Each end cover of a flat-deck carrier is a U-shaped wall of 1.5 mm sheet. This part closes its upper edge, keeps it in shape and holds the deck down.

- Datum: the vehicle's centre. The cover follows a 630 × 440 mm outline with 45 mm corner radii and begins 86 mm from the centre lengthwise.
- The wall ends 4 mm below the deck's underside.
- The deck is 3 mm thick and stops 3 mm inside the outline, so the part's outer edge stays exposed to hands.
- Four countersunk M4 × 8 deck screws enter at (293, ±98) and (185, ±199) mm.
- A crate corner may press on the deck here with 450 N.
- The middle must stay open for the equipment inside.
- 600 a year, for dry halls.

The 4 mm between wall and deck sets the thickness, and it suits the screws. An M4 × 8 has 5 mm left below the deck, so it fills a thread cut straight into 4 mm plate. No nuts are needed.

I laser-cut the part from DC01 as one flat U and weld it on top of the wall, flush with the outside. Plate this thick holds the thin wall to its outline. The deck ends 1.5 mm inside the wall's inner face, so the band carries a crate's load outward to the wall as a ledge, and the load tends to tip it inward. The screws tie the band to the deck, which at twice the wall's thickness is eight times as stiff in bending and takes most of that tipping.

The band is 32 mm wide. Its inner edge lies 10 mm inside the tail screws and 11 mm inside the flank screws, which leaves at least 8 mm of metal beside each thread.

The deck leaves a 3 mm strip of the top uncovered. A 2 mm radius milled along the outer top edge takes the sharpness off and still ends outside the deck's edge.

The part in CadQuery (millimetres):

```python
"""Cover rim."""

import cadquery as cq

HALF_L = 315
HALF_W = 220
CORNER_R = 45
RIM_SCREWS = [(293, -98), (293, 98), (185, -199), (185, 199)]  # of the rear half
SEAM_X = 86
RIM_T, RIM_W, RIM_ROUND = 4, 32, 2  # thick enough for an M4 thread


def plan(inset):
    """A plate with the body's outline, inset, beyond the seam."""
    return (
        cq.Workplane("XY", origin=(SEAM_X, 0, 0))
        .box(HALF_L - inset - SEAM_X, 2 * (HALF_W - inset), RIM_T, centered=(False, True, False))
        .edges("|Z and >X")
        .fillet(CORNER_R - inset)
    )


holes = cq.Workplane("XY").pushPoints(RIM_SCREWS).circle(4 / 2).extrude(RIM_T)

rim = (
    plan(0)
    .faces(">Z")
    .edges("not <X")
    .fillet(RIM_ROUND)
    .cut(plan(RIM_W))
    .cut(holes)
)

result = rim
```
